Please design the piece that brings a foam foot's toes back after each step. It lies buried in the foam.

Positions are ahead of the foot bolt's axis, on the foot's midline. The wooden keel above it has a flat underside, 53 mm wide, from 72 mm to its tip at 106. Two 3.5 mm countersunk wood screws with 7 mm heads go up into the keel at 82 mm, 9 mm either side of the middle. The foot is 77 mm wide at the ball, 100 mm ahead. The big toe ends at 188, and the outer toes end well short of that. Foam must cover the piece on every side, and there is 8 mm of height for it.

The toes bend 25° in a normal step and 44° at most, spread over some 50 mm just ahead of the keel. The piece has to last for daily walking. We build 60 feet a year.

It must bend at every step and still spring back, so I use rubber belting with fabric plies, 6 mm thick. At 44° over 50 mm the bend's radius is about 65 mm, and the faces stretch by 3 / 65, under 5%. A steel leaf of that thickness would yield.

The outline is laser-cut from sheet, so its shape costs no tool. It starts at 72 mm, flush with the rear of the keel's flat, and runs to 168 mm, which leaves 20 mm of foam before the big toe's tip. At 56 mm it backs the keel's whole width, so the keel's edges don't press into the foam below. From the ball it narrows to 32 mm, because the outer toes are shorter. The front corners are rounded to 15 mm.

Two 3.9 mm holes with 90° countersinks are drilled in a jig, and the screw heads end flush underneath.

CAD program (CadQuery, mm):

```python
"""Toe strip, where it lies in the foot: x = y = 0 on the foot bolt's axis, toes toward -y, z upward from under the ball of the foot."""

import cadquery as cq

ball_y = -100
keel_base_z = 22
keel_rise_y = -72
strip_w, strip_t, strip_front_y, strip_corner, strip_rear_corner = 56, 6, -168, 15, 3  # fabric-ply rubber belting, for a firm toe
strip_toe_w = 32  # it backs the whole of the keel's nose, and narrows from the ball to the toes
strip_screws = [(-9, -82), (9, -82)]
strip_screw_head = 7
strip_hole_d = 3.9


def strip_blank():
    side = [(strip_toe_w / 2, strip_front_y), (strip_w / 2, ball_y), (strip_w / 2, keel_rise_y)]
    return (
        cq.Workplane("XY")
        .workplane(offset=keel_base_z - strip_t)
        .polyline(side + [(-x, y) for x, y in reversed(side)])
        .close()
        .extrude(strip_t)
        .edges("|Z and (not >Y)")
        .fillet(strip_corner)
        .edges("|Z and >Y")
        .fillet(strip_rear_corner)
    )


# the screws go in from below, where the workplane's y runs toward the toes
result = (
    strip_blank()
    .faces("<Z")
    .workplane(origin=(0, 0, 0))
    .pushPoints([(x, -y) for x, y in strip_screws])
    .cskHole(strip_hole_d, strip_screw_head, 90)
)
```
